At the end of each arm of a spraying drone we need a housing that carries the motor and keeps the speed controller dry. Heights are from the arm's axis, distances inboard from the rotor's axis.

- Arm: 25 mm tube, ending 42 inboard, with a 3 mm hole in its top at 66.
- Motor: four feet on a 30 x 30 mm square, 7 mm across down to height 12.4, then 5 mm down to 10, tapped M3 from below for flanged screws with heads 6.9 mm across. The motor's ribbed ring, 78 mm across, starts at 16.
- Controller: 70 mm disc, underside at 13.4, with 25 mm below it for plugs and wires. A rubber seal 76.4 mm across surrounds it.
- Lamp lens: 38 x 9 mm, at height 6, facing away from the body.
- A nozzle holder is screwed flat underneath, 26 inboard and 13 to each side.

Thrust is 50 N up, torque 1.2 N m. Expect mist, rinsing and condensation. 80,000 a year.

A cup with a neck does both jobs in one piece, and PA6-GF30 is stiff and mouldable with the many bosses this needs.

The cup is 80 mm across and 33 mm high, open at the top. Its mouth is 75.4 mm inside, so the seal is squeezed by about 0.5 mm a side. Four hollow pillars rise from the floor. Each ends in a web 2.4 mm thick, as long as the foot's thin end, so the screw pulls up against metal and not only on plastic.

The neck grips 34 mm of the tube. It is slit underneath and drawn shut by two screws; a third enters the tube's hole and sets the angle. Its seat is drilled after moulding for a close fit. Where the tube ends, 50 N x 42 mm = 2.1 N m gives 1.2 MPa.

A 2 mm hole in the floor lets condensation out.

The model, in build123d:

```python
"""Pod."""

import math
from collections import defaultdict
from build123d import *

ARM_D = 25
ARM_SHORT = 42
SEAT_PLAY = 0.1
SEAT_DRAFT = 0.55
SLIT = 1.5
EAR_HALF = 6.5
PILOT = 2.4
M3_FREE = 3.4
CORNER_R = 1  # inside corners of the mouldings
BOARD_T = 1.6
POD_D, POD_LOW, POD_TOP, POD_WALL, NECK_D, NECK_L = 80, -17, 16, 2.2, 30, 76
POD_CLAMPS, POD_EAR_Z, POD_PIN, POD_PIN_Z = (-70, -58), -18.5, -66, 18
LAMP_W, LAMP_H, LAMP_Z = 38, 9, 6
MOTOR_SCREWS, WELL_Z = [(15, 15), (-15, 15), (-15, -15), (15, -15)], 10  # four M3 on 30 x 30
FOOT_D = 7
FOOT_Z = 12.4
FOOT_SPIGOT = 5
ESC_Z = 15
HOLDER_SCREWS = [(-26, 13), (-26, -13)]
CUT = Mode.SUBTRACT
X, Y, Z = Vector(1, 0, 0), Vector(0, 1, 0), Vector(0, 0, 1)


def tan(angle):
    return math.tan(math.radians(angle))


def box(x0, x1, y0, y1):
    return [(x0, y0), (x1, y0), (x1, y1), (x0, y1)]


def inset(points, by):
    """An anticlockwise outline with every side moved inward."""
    corners = [Vector(*p) for p in points]
    normals = [Z.cross(b - a).normalized() for a, b in zip(corners, corners[1:] + corners[:1])]
    return [tuple(p + (m + n) * (by / (1 + m.dot(n))))[:2] for p, m, n in zip(corners, normals[-1:] + normals, normals)]


def sketch(points, r=0, plane=Plane.XY):
    with BuildSketch(plane) as outline:
        Polygon(*points, align=None)
        if r:
            fillet(outline.vertices(), r)
    return outline.sketch


def tiers(points, levels, r=0, plane=Plane.XY, mode=Mode.ADD):
    """An outline lofted through (set back, height) levels."""
    return loft([sketch(inset(points, back), r, plane.offset(z)) for back, z in levels], ruled=True, mode=mode)


def pad(points, z0, z1, r=0, draft=0, plane=Plane.XY, mode=Mode.ADD):
    """An outline extruded from z0 to z1, narrowing by its draft."""
    if draft:
        return tiers(points, [(0, z0), (abs(z1 - z0) * tan(draft), z1)], r, plane, mode)
    return extrude(sketch(points, r, plane.offset(z0)), z1 - z0, dir=plane.z_dir, mode=mode)


def turned(profile, at=(0, 0, 0), way=Z, mode=Mode.ADD):
    """A (radius, height) profile revolved about an axis, at one point or at each of a list."""
    across = Plane((0, 0, 0), z_dir=way).x_dir
    planes = [Plane(p, x_dir=across, z_dir=across.cross(way)) for p in (at if isinstance(at, list) else [at])]
    add([Solid.revolve(sketch(profile, plane=plane).face(), 360, Axis(plane.origin, way)) for plane in planes], mode=mode)


def boss(at, way, d, length, draft=0, mode=Mode.ADD):
    turned([(0, 0), (d / 2, 0), (d / 2 - length * tan(draft), length), (0, length)], at, way, mode)


def bore(at, way, d, length, draft=0):
    boss(at, way, d, length, draft, CUT)


def inside_corners(body, where):
    """The edges at which two faces meet in a sharp hollow corner, chosen by `where` their middle lies."""
    faces = defaultdict(list)
    for face in body.faces():
        for edge in face.edges().filter_by(lambda edge: edge.length > 0.01 and where(edge @ 0.5)):
            faces[edge].append(face)

    def hollow(edge):
        m, n = (face.normal_at(edge @ 0.5) for face in faces[edge])
        return m.get_angle(n) > 30 and body.solid().is_inside(edge @ 0.5 + (m - n) * 0.05)

    return ShapeList(edge for edge, pair in faces.items() if len(pair) == 2 and hollow(edge))


def level(*heights):
    return lambda p: any(abs(p.Z - z) < 0.01 for z in heights)


def drilled(at, way, d, depth):
    """A hole that ends in the drill's point."""
    turned([(0, 0), (d / 2, 0), (d / 2, depth), (0, depth + d / 2 * tan(31))], at, way, CUT)


def holes(points, d, z0, z1):
    with BuildSketch(Plane.XY.offset(z0)) as circles:
        with Locations(*points):
            Circle(d / 2)
    extrude(circles.sketch, z1 - z0, mode=CUT)


def oblong(length, width, plane):
    with BuildSketch(plane) as outline:
        SlotOverall(length, width)
    return outline.sketch


def seat(floor, way, d, length, draft=SEAT_DRAFT, mode=CUT):
    """A moulded seat for a tube, from its floor out to a lead-in at its mouth."""
    r = (d + SEAT_PLAY) / 2
    mouth = r + length * tan(draft)
    turned([(0, 0), (r, 0), (mouth, length - 0.4), (mouth + 0.4, length), (0, length)], floor, way, mode)


def pod_moulding():
    r, floor = POD_D / 2, POD_LOW + POD_WALL
    with BuildPart() as pod:
        turned([(0, POD_LOW), (r - 0.5, POD_LOW), (r, 0), (r - 0.4, POD_TOP), (0, POD_TOP)])
        fillet(pod.edges().filter_by(GeomType.CIRCLE).sort_by(Axis.Z)[0], 5)
        boss((-NECK_L, 0, 0), X, NECK_D, NECK_L - 30)
        boss((-NECK_L, 0, 0), X, NECK_D + 1.2, 3)
        with BuildSketch(Plane.YZ.offset(-54)):
            Ellipse(NECK_D / 2 - 0.5, NECK_D / 2 - 1)
        with BuildSketch(Plane.YZ.offset(-31)):
            Ellipse(NECK_D / 2 + 4.5, NECK_D / 2 - 0.5)
        loft()
        fillet(inside_corners(pod, lambda p: math.hypot(p.X, p.Y) < r + 0.1), CORNER_R)
        for x in POD_CLAMPS:
            tiers(box(x - 4.6, x + 4.6, -EAR_HALF - 0.6, EAR_HALF + 0.6), [(0, -11), (0.2, POD_EAR_Z - 3.4), (1.4, POD_EAR_Z - 4.8)], 1)
        boss((POD_PIN, 0, 13), Z, 8, POD_PIN_Z - 13, 2)
        with BuildPart(mode=CUT) as room:
            turned([(0, floor), (r - 2.8, floor), (r - 2.3, POD_TOP), (0, POD_TOP)])
            fillet(room.edges().filter_by(GeomType.CIRCLE).sort_by(Axis.Z)[0], 3)
        for x, y in MOTOR_SCREWS:
            boss((x, y, floor), Z, 11.6, ESC_Z - BOARD_T - floor, 0.6)
            bore((x, y, POD_LOW), Z, 7.9, WELL_Z - POD_LOW, 0.6)
        holes(MOTOR_SCREWS, FOOT_SPIGOT + 0.3, WELL_Z, POD_TOP)
        holes(MOTOR_SCREWS, FOOT_D + 0.5, FOOT_Z, POD_TOP)
        holes([(0, 0)], 2, POD_LOW, floor)  # drain
        for x, y in HOLDER_SCREWS:
            boss((x, y, floor), Z, 6.4, 7, 1)
        fillet(inside_corners(pod, level(floor)), CORNER_R)
        holes(HOLDER_SCREWS, PILOT, POD_LOW, POD_LOW + 7.4)
        seat((-ARM_SHORT, 0, 0), -X, ARM_D - 0.9, NECK_L - ARM_SHORT)
        bore((-NECK_L, 0, 0), X, ARM_D + 1, 1, 45)
        bore((-ARM_SHORT, 0, 0), X, 23, 9, 1)
        pad(box(-NECK_L - 1, -50, -SLIT / 2, SLIT / 2), -11, -25, 0, -0.6, mode=CUT)
        holes([(POD_PIN, 0)], PILOT, 10, POD_PIN_Z)
        for x in POD_CLAMPS:
            turned([(0, -8), (PILOT / 2, -8), (PILOT / 2, 0), (M3_FREE / 2, 0), (M3_FREE / 2, EAR_HALF), (2.9, EAR_HALF), (2.9, 8), (0, 8)], (x, 0, POD_EAR_Z), Y, CUT)
        extrude(oblong(LAMP_W, LAMP_H, Plane((28, 0, LAMP_Z), x_dir=Y, z_dir=X)), 15, mode=CUT)
    return pod.part


with BuildPart() as pod:
    add(pod_moulding())
    drilled((-NECK_L, 0, 0), X, ARM_D, NECK_L - ARM_SHORT)

result = pod.part
```
